Please design the left hind leg of a toy dog, which doubles as an astronaut's leg in another build. The origin is the crank pin; x runs to the tail, y up, z outwards from the mid-plane.

The leg is carried by a link whose face is at z 18.1. Its hub is 6.6 mm across at that face and tapers to 6.4 at its top, z 23.4, and the crank pin inside ends at 25.1. Two tongues, 1.1 x 4.6 mm, stand 6.2 mm either side of the pin on a line sloping −11 degrees. Their shoulders are at z 22.6, inward barbs of 0.4 mm catch at 24.6, and tips end at 26.2. They must spring outwards 0.4 mm.

The crank axis is 27 mm above the floor, with a 3.3 mm throw. The astronaut needs a 6.5 mm hole at (2.7, −15.6), and 2.8 mm posts along y at x −16.9 and 10.6, z 20, clear from y 14 to 17. Stay inside z 32. The leg may carry the whole 36 g toy. 200,000 yearly.

Carrying 0.35 N is easy; the leg's real work is to clip on firmly and serve two toys. I make it a moulded ABS shell, 1.2 to 1.3 mm thick (0.9 in the boot's sunk band, 0.8 at the tip of the toe) and open towards the body, so it is light and the core draws straight out. Its rim at z 18.4 clears the link by 0.3 mm.

Two sleeved slots take the tongues. Each has 0.6 mm of free room outside its tongue, more than the 0.4 mm it must spring, and a ledge at z 24.6 for the barb. That room would let the leg shift, so two ribs reach in to the link's hub and centre it.

A round knob rises to z 28.8 over the end of the pin. The foot reaches 27.2 mm below the pin, to match the height of the crank axis.

For the astronaut, the hip hole runs through an 8.8 mm eye. Its draft would narrow a hole of 6.5 mm at z 18.4 to 6.25 at the outer face, 0.25 too tight. So it starts at 6.8 mm, and still has 6.55 at the outer face. The boot's two posts stand between 1 mm plates, which hold them at both ends.

The part in build123d (millimetres):

```python
"""Hind leg left."""

import functools
import math
from build123d import *

WALL = 1.3                  # boot, calf and thigh
THIN_WALL = 1.2             # foot
DRAFT, FINE_DRAFT = 1.0, 0.6
SEAM_DEPTH = 0.4
SLIP = 0.05                 # play of the tongues across the width of their slots


def polar(origin, radius, degrees):
    return origin[0] + radius * math.cos(math.radians(degrees)), origin[1] + radius * math.sin(math.radians(degrees))


def bearing(a, b):
    return math.degrees(math.atan2(b[1] - a[1], b[0] - a[0]))


LINK_HUB_D = 6.6
TONGUE_AT = 6.2
TONGUE_SIZE = (1.1, 4.6)
TONGUE_SHOULDER_W = 22.6
TONGUE_CATCH_W = 24.6
TONGUE_BARB = 0.4
TONGUE_ROOM = 0.6
TONGUE_FACE = TONGUE_AT - TONGUE_SIZE[0] / 2
LEG_W = 18.4
SOLE_V = 18.0
BOOT = ([(-14.3, 24, 0), (-14.3, 8, 6), (-12.4, 2, 0), (4, 5, 0), (5.8, 10.4, 1), (8.6, 12.8, 2.6), (8.6, 24, 0)], 27.2, 2.2, (-2, 12, 55))
CALF = ([(-13.8, 5.5, 0), (-11, -1.5, 9), (-3, -6, 12), (8, -6.8, 7), (13.6, 0, 6), (9, 7, 8), (4, 11, 0)], 27.4, 2.2, (0, 2, 45))
THIGH = ([(-5.6, 0, 2), (-7.3, -8, 12), (-7, -16, 3.6), (-0.8, -19.2, 2), (10.6, -10.2, 5), (11, 0, 2)], 24.8, 1.7)
HIND_FOOT = ([(-0.2, -17.6, 2), (-7.5, -24.7, 1.2), (-6.7, -27.2, 1.2), (0.2, -27.2, 2), (8.8, -19.8, 5), (9.4, -14.4, 2.2), (5.8, -12.6, 1.3)], 25.6, 0.9)
HIND_FOOT_HOLLOW = [(0.6, -18.5, 0.8), (-7.1, -26, 0.5), (-0.2, -26, 0.8), (7.6, -19.2, 3.8), (8.1, -15.1, 1), (5.8, -14, 0.5)]
SHIN_RAKE_FROM, SHIN_RAKE = -9.0, 6              # the rim rises towards the foot
KNOB_TOP, KNOB_R, KNOB_D = 28.8, 8.0, 10.2
BOOT_BAND = ((-16, 4.4), (9, 10.9), 2.8)
HIP_HOLE, HIP_EYE_D, HIP_EYE_W = (2.7, -15.6, 6.8), 8.8, 23.4       # the hole's draft leaves 6.55 at the outer face
THIGH_SLOTS, THIGH_SLOT = [(-0.8, -11.0, 40), (4.0, -9.4, -10), (1.9, -21.3, -10)], (3.9, 1.2)
CLIPS, CLIP_V, CLIP_PLATE, CLIP_W, CLIP_POST_D = ((-19.6, -13.4, -16.9), (7.7, 12.8, 10.6)), (13.0, 17.0), 1.0, 21.6, 2.8
LINK_SKEW = -11                                     # the link's slope in the hind leg
SLOT_WALL = 1.1


def rect(x0, x1, y0, y1, radius=0):
    return [(x0, y0, radius), (x1, y0, radius), (x1, y1, radius), (x0, y1, radius)]


def bar(a, b, width, radius=0):
    """The corners of a strip from a to b."""
    across = bearing(a, b) + 90
    return [(*polar(end, side * width / 2, across), radius) for end, side in ((a, -1), (b, -1), (b, 1), (a, 1))]


def oblong(centre, size, angle=0, radius=0):
    return bar(polar(centre, -size[0] / 2, angle), polar(centre, size[0] / 2, angle), size[1], radius)


def profile(shape, inset=0.0):
    """The face of a circle (x, y, d) or of rounded corners, drawn in by inset."""
    if isinstance(shape, tuple):
        return Face(Wire.make_circle(shape[2] / 2 - inset, Plane((shape[0], shape[1], 0))))
    points, runs = [Vector(x, y) for x, y, _ in shape], []
    for k, (point, (_, _, radius)) in enumerate(zip(points, shape)):
        come, go = (point - points[k - 1]).normalized(), (points[(k + 1) % len(points)] - point).normalized()
        turn = math.atan2(come.cross(go).Z, come.dot(go))
        inward = Vector(-come.Y - go.Y, come.X + go.X).normalized()
        corner = point + inward * (inset / math.cos(turn / 2))
        radius = radius and max(radius - math.copysign(1, turn) * inset, min(radius, 0.5))
        tangent, rise = radius * abs(math.tan(turn / 2)), math.copysign(radius / math.cos(turn / 2) - radius, turn)
        runs.append((corner - come * tangent, corner + inward * rise, corner + go * tangent))
    edges = []
    for before, (start, middle, end) in zip(runs[-1:] + runs, runs):
        if (start - before[2]).length > 1e-6:
            edges.append(Edge.make_line(before[2], start))
        if (end - start).length > 1e-6:
            edges.append(Edge.make_three_point_arc(start, middle, end))
    return Face(Wire(edges))


def pad(shape, base, top, edge=0.0, crown=None, inset=0.0, draft=DRAFT):
    """An outline drawn from base to top with draft, its far face crowned and its far edge rounded."""
    way = 1 if top > base else -1
    face = profile(shape, inset).moved(Location((0, 0, base)))
    with BuildPart() as block:
        extrude(face if way > 0 else -face, abs(top - base) - inset + bool(crown), taper=draft)
        if crown:
            with Locations((crown[0], crown[1], top - crown[2])):
                Sphere(crown[2] - inset, rotation=(90, 0, 0), mode=Mode.INTERSECT)
        if edge - inset > 0.15:
            far = block.faces().filter_by(GeomType.SPHERE)[0] if crown else block.faces().sort_by(Axis.Z)[-1 if way > 0 else 0]
            fillet(far.edges(), edge - inset)
    return block.part


def straight(shape, base, top, lead_in=0.0):
    """A seat, peg or short cut without draft, with a chamfer on its far end."""
    with BuildPart() as block:
        extrude(profile(shape).moved(Location((0, 0, base))), top - base, dir=(0, 0, 1))
        if lead_in:
            chamfer(block.faces().sort_by(Axis.Z)[-1 if top > base else 0].edges(), lead_in)
    return block.part


def skin(blocks, base, inset):
    """The blocks of a shell as one solid; with an inset, what lies that far under its surface."""
    with BuildPart() as solid:
        for shape, *rest in blocks:
            add(pad(shape, base, *rest, inset=inset))
    return solid.part


def across(shape, x0, x1):
    """An outline given in (y, z), drawn across a shell from x0 to x1."""
    return straight(shape, x0, x1).moved(Plane.YZ.location)


def strip(a, b, width):
    """The cutter for a band or seam that runs round a leg."""
    return pad(bar(a, b, width + 0.2), KNOB_TOP, LEG_W - 0.5, draft=FINE_DRAFT)


@functools.cache
def boot_and_calf(inset):
    with BuildPart() as knob:
        with Locations((0, 0, KNOB_TOP - KNOB_R)):
            Sphere(KNOB_R - inset, rotation=(90, 0, 0))
        add(pad((0, 0, KNOB_D), KNOB_TOP - KNOB_R, KNOB_TOP + 1, inset=inset), mode=Mode.INTERSECT)
    with BuildPart() as solid:
        add(skin([BOOT], LEG_W, inset))
        split(bisect_by=Plane((0, SOLE_V - inset, LEG_W), z_dir=(0, *polar((0, 0), 1, DRAFT))), keep=Keep.BOTTOM)
        add(skin([CALF], LEG_W, inset))
        add(knob.part)
    return solid.part


@functools.cache
def hind_skin(inset):
    with BuildPart() as solid:
        add(boot_and_calf(inset))
        add(skin((THIGH, HIND_FOOT), LEG_W, inset))
    return solid.part


def shin_rake():
    """The wedge by which the hind leg's rim rises towards its foot."""
    toe = polar((SHIN_RAKE_FROM, LEG_W), 22, 180 - SHIN_RAKE)
    return across([(SHIN_RAKE_FROM, LEG_W, 0), (*toe, 0), (toe[0], LEG_W, 0)], -14, 16)


def link_slots(inward=0.0, round_about=0.0):
    """The outlines of the two slots, each with room for its tongue to spring outwards."""
    near, far = TONGUE_FACE - inward - round_about, TONGUE_FACE + TONGUE_SIZE[0] + TONGUE_ROOM + round_about
    width = TONGUE_SIZE[1] + SLIP + 2 * round_about
    return [bar(polar((0, 0), near, angle), polar((0, 0), far, angle), width) for angle in (LINK_SKEW, LINK_SKEW + 180)]


@functools.cache
def make_hind_left():
    with BuildPart() as leg:
        add(boot_and_calf(0))
        add(strip(*BOOT_BAND), mode=Mode.SUBTRACT)
        add(boot_and_calf(SEAM_DEPTH))
        add(skin((THIGH, HIND_FOOT), LEG_W, 0))
        for x0, x1, post in CLIPS:      # clips for the astronaut's foot bars
            for v in CLIP_V:
                add(pad(rect(x0, x1, v, v + CLIP_PLATE, 0.4), LEG_W, CLIP_W))
            add(straight((post, (LEG_W + CLIP_W) / 2, CLIP_POST_D), -CLIP_V[0] - CLIP_PLATE / 2, -CLIP_V[1] - CLIP_PLATE / 2).moved(Plane.XZ.location))
        add(boot_and_calf(WALL), mode=Mode.SUBTRACT)
        add(skin([THIGH], LEG_W, WALL), mode=Mode.SUBTRACT)
        add(pad(HIND_FOOT_HOLLOW, LEG_W, HIND_FOOT[1] - THIN_WALL), mode=Mode.SUBTRACT)

        # the astronaut's hip eye, and sleeves round the link's slots
        add(pad((*HIP_HOLE[:2], HIP_EYE_D), HIP_EYE_W, LEG_W))
        with BuildPart(mode=Mode.PRIVATE) as sleeves:
            add(pad((*HIP_HOLE[:2], HIP_EYE_D + 0.2), THIGH[1], HIP_EYE_W - 0.5))
            for outline in link_slots(TONGUE_BARB, SLOT_WALL):
                add(pad(outline, KNOB_TOP, TONGUE_SHOULDER_W, draft=FINE_DRAFT))
            for angle in (LINK_SKEW, LINK_SKEW + 180):      # ribs that centre the leg on the link's hub
                rib = bar(polar((0, 0), LINK_HUB_D / 2 - 0.1, angle), polar((0, 0), TONGUE_FACE - SLOT_WALL, angle), SLOT_WALL + 0.1)
                add(pad(rib, KNOB_TOP, TONGUE_SHOULDER_W - 0.6, draft=FINE_DRAFT))
            add(hind_skin(WALL / 2), mode=Mode.INTERSECT)
        add(sleeves.part)
        add(pad(HIP_HOLE, LEG_W, THIGH[1] + 1), mode=Mode.SUBTRACT)
        for slot, mouth in zip(link_slots(), link_slots(TONGUE_BARB, 0.1)):
            add(straight(slot, TONGUE_SHOULDER_W, TONGUE_CATCH_W), mode=Mode.SUBTRACT)
            add(pad(mouth, KNOB_TOP, TONGUE_CATCH_W, draft=FINE_DRAFT), mode=Mode.SUBTRACT)
        for x, y, angle in THIGH_SLOTS:
            add(straight(oblong((x, y), THIGH_SLOT, angle), THIGH[1] - 2, KNOB_TOP), mode=Mode.SUBTRACT)
        add(shin_rake(), mode=Mode.SUBTRACT)
    return leg.part


result = make_hind_left()
```
